An infrared sensor block for a brick robot is built of a base, this middle shell and a head. One central screw clamps the three together.

- Datum: middle of the block's underside, front toward -y, z up.
- The base ends at z 6.2, 31.8 mm square, with a 2 mm lip inside, 28.4 mm square at its foot.
- The head starts at z 28. It is 31.8 mm wide and runs from y -23.9 to 15.9, with 1.5 mm walls, so it overhangs the base in front. Its inside must be closed from below there.
- In the head, two 1.4 mm baffles stand at x ±5.25 down to z 29.6.
- A circuit board's underside lies at z 28.
- A lead leaves at x -15.9, y 0, through a 4.5 mm square strain relief resting on the base, with 7.5 mm wide wings inside and outside the wall.
- Children handle it. 20,000 a year.

The head overhangs by 8 mm and would be open underneath, where light and fingers could get in. So this shell is a square sleeve with a 1.5 mm ledge at its top, which runs forward to the head's front and closes it.

I mould it in ABS with 1.3 mm walls. The sleeve narrows downward, inside and out, from just under the ledge, so it leaves the mould in one pull.

The base's lip locates it below. With 1.5 mm walls the sleeve would narrow to 28.42 mm inside at its foot, only 0.01 mm a side more than the lip, and moulding scatter alone could make them jam. So I make the sleeve's inside 0.4 mm wider all the way down, 29.2 mm square at the top and 28.8 mm at the foot; that gives the lip 0.2 mm a side and leaves the sleeve 1.3 mm walls. Above, three small tabs, 2 mm high, locate the head's overhang: one at the front and one at each side. The front tab is 7.7 mm wide, so it fits in the 9.1 mm between the baffles.

The lead's notch is open at the bottom edge, so the lead is laid on the base first and then trapped. The notch's sides lean 4 degrees, where the mould's halves shut on each other, and no slide is needed for it.

The model, in build123d:

```python
"""Sensor body. A sleeve with a ledge that closes the underside of the brow."""

from math import radians, tan
from build123d import *

PITCH = 16.0  # large-format brick standard: stud pitch
CELL = 2 * PITCH
GAP = 0.1  # each side of a brick stands this far inside its cell
WALL = 1.5
DRAFT = 0.5  # degrees
CORNER = 0.6
ROOT = WALL / 2
POCKET_CORNER = 1.0
SHUT_OFF = 4  # degrees by which a notch's sides lean, where the mould's halves shut on each other
SIDE = CELL - 2 * GAP
SKIRT = 6.2  # height of a block's stud-taking underside, floor included
LIP_H, LIP_T, LIP_PLAY = 2.0, 1.0, 0.2
NOTCH = 4.5
BROW_Z = 28.0
BROW_OUT = 8.0
OPTIC_PITCH = 10.5
BAFFLE_T = 1.4


def lean(height, draft=DRAFT):
    return abs(height) * tan(radians(draft))


def place(shape, at, mode=Mode.ADD):
    with Locations(*at):
        add(shape, mode=mode)


def rectangle(length, width, z, radius=0):
    with BuildSketch(Plane.XY.offset(z)) as sketch:
        RectangleRounded(length, width, radius) if radius else Rectangle(length, width)
    return sketch.sketch


def drafted(sketch, height, angle=DRAFT):
    """A level sketch extruded up or down, its sides leaning in by the angle."""
    solid = extrude(sketch, abs(height), dir=(0, 0, height), mode=Mode.PRIVATE).solid()
    sides = [face for face in solid.faces() if abs(face.normal_at().Z) < 0.5]
    return solid.draft(sides, Plane((0, 0, sketch.face().center().Z), z_dir=(0, 0, height)), angle) if angle else solid


def rounded(sketch, height, angle=DRAFT, root=ROOT):
    """A drafted solid whose far edges are rounded: as a pocket, it leaves that radius round its floor."""
    solid = drafted(sketch, height, angle)
    return solid.fillet(root, solid.edges().group_by(Axis.Z)[-1 if height > 0 else 0]) if root else solid


def pad(length, width, z0, z1, at=((0, 0),), radius=0, draft=DRAFT, mode=Mode.ADD, root=0):
    """Rectangular bosses or pockets that narrow from z0 toward z1."""
    place(rounded(rectangle(length, width, z0, radius), z1 - z0, draft, root), at, mode)


def room(length, width, z0, z1, corner=CORNER, y=0, mode=Mode.SUBTRACT, root=ROOT):
    """The inside of a shell of those outer sizes; a sleeve has no ceiling, and so no root."""
    pad(length - 2 * WALL, width - 2 * WALL, z0, z1, [(0, y)], radius=max(corner - WALL, POCKET_CORNER), mode=mode, root=root)


def cable_notch(mode=Mode.SUBTRACT):
    """The strain relief's wings cover it on both faces."""
    pad(8, NOTCH + 2 * lean(NOTCH, SHUT_OFF), SKIRT, SKIRT + NOTCH, [(-SIDE / 2, 0)], draft=SHUT_OFF, mode=mode)


HEAD_W, HEAD_Y = SIDE + BROW_OUT, -BROW_OUT / 2

z0 = BROW_Z - WALL
size = SIDE + 2 * lean(BROW_Z - SKIRT)  # wider by what the draft takes off down to the foot, so that the base's lip has its play there
with BuildPart() as body:
    pad(SIDE, SIDE, z0, SKIRT, radius=CORNER)
    pad(SIDE, HEAD_W, z0, BROW_Z, [(0, HEAD_Y)], radius=CORNER)
    room(size, size, BROW_Z, SKIRT, root=0)
    cable_notch()
    pad(OPTIC_PITCH - 2 * BAFFLE_T, LIP_T, BROW_Z, BROW_Z + LIP_H, [(0, HEAD_Y - HEAD_W / 2 + WALL + LIP_PLAY + LIP_T / 2)])
    pad(LIP_T, 4, BROW_Z, BROW_Z + LIP_H, [(x * (SIDE / 2 - WALL - LIP_PLAY - LIP_T / 2), -SIDE / 2 - 2.5) for x in (-1, 1)])

result = body.part
```
